Each spinning mop of a floor robot pulls off by hand. The hub couples it to the drive and lets its holder follow the floor. Heights are from the floor.

- Drive: a hexagon, 6.4 mm across flats at height 15.6, tapering by 0.6 degrees a side to 6.27 at height 9.6, ending in a steel screw head 6.2 in diameter and 1 thick. The fixed boss above ends at height 16.
- A magnet, 8 x 3 mm, must touch that head. A cap with an 8 mm spigot, welded on at height 4.2, shuts the magnet in.
- The holder slides 2 mm down and 2.5 up on the hub. It has a 12.4 mm lower bore (from height 6.2 to 7.7 with the pad on a level floor), a 23 mm upper bore and three slots, 4.5 wide, that reach out to radius 13.8.
- A spring of 22 mm outside diameter pushes up at height 14 with 4 N.
- Torque 0.18 N m, peak 0.45. Wet and gritty.
- Make 400,000 a year.

The holder slides on this part while wet, so it is moulded in acetal, which slides well and takes up little water.

A stem about 12 mm in diameter guides the holder's lower bore. At height 14 it widens into a flange of 22.6 mm, which guides the upper bore and covers the spring's full width. The two guides, about 8 mm apart, limit how far the mop can tip.

Three keys, 4 mm wide, stand out from the flange into the holder's slots. At peak torque each carries 0.45 / 0.0125 / 3 = 12 N.

The hexagonal socket has 0.15 mm of play, so the mop slips on by hand. Below it the bore steps to 6.35 mm for the screw head, then to 8.1 for the magnet. The magnet rests against that step at height 8.6, exactly where the head ends. Pull therefore goes through the magnet and torque through the hexagon. The stem keeps 1.9 mm of wall round the magnet.

The part in OpenSCAD (millimetres):

```openscad
// Mop hub.

$fn = 96;

TALL_DRAFT = 0.6;
HEX_TOP = -8.4;
HEX_END = -14.4;
HEX_FLATS = 6.4;
GATE_MARK = 0.1;
MOP_Z = 24;
MOP_CAP_Z = 4.2;
MOP_FLANGE_Z = 14;

MOP_HUB_TOP = MOP_Z + HEX_TOP - 0.1;
WAFER_HEAD = 1;
MOP_MAGNET_Z = MOP_Z + HEX_END - WAFER_HEAD - 3;

eps = 0.01;

// A hexagonal cutter that has its size across flats at z1 and narrows down to z0.
module hex_socket(flats, z0, z1, draft) {
    translate([0, 0, z0])
        cylinder(h = z1 - z0 + eps,
                 r1 = (flats / 2 - (z1 - z0) * tan(draft)) / cos(30),
                 r2 = (flats / 2 + eps * tan(draft)) / cos(30),
                 $fn = 6);
}

module mop_keys(width) {
    for (k = [0:2])
        rotate(120 * k)
            translate([11.1, 0])
                square([5, width], center = true);
}

difference() {
    union() {
        rotate_extrude()
            polygon([
                [0, MOP_CAP_Z],
                [5.95, MOP_CAP_Z],
                [6.05, MOP_FLANGE_Z],
                [11.3, MOP_FLANGE_Z],
                [11.3, MOP_HUB_TOP],
                [0, MOP_HUB_TOP]
            ]);
        translate([0, 0, MOP_FLANGE_Z])
            linear_extrude(MOP_HUB_TOP - MOP_FLANGE_Z)
                mop_keys(4);
    }
    hex_socket(HEX_FLATS + 0.15, MOP_Z + HEX_END - GATE_MARK, MOP_HUB_TOP, TALL_DRAFT);
    translate([0, 0, MOP_CAP_Z])
        cylinder(h = MOP_Z + HEX_END - MOP_CAP_Z, d = 6.35);
    translate([0, 0, MOP_CAP_Z - 1])
        cylinder(h = MOP_MAGNET_Z + 3 - (MOP_CAP_Z - 1), d = 8.1);
}
```
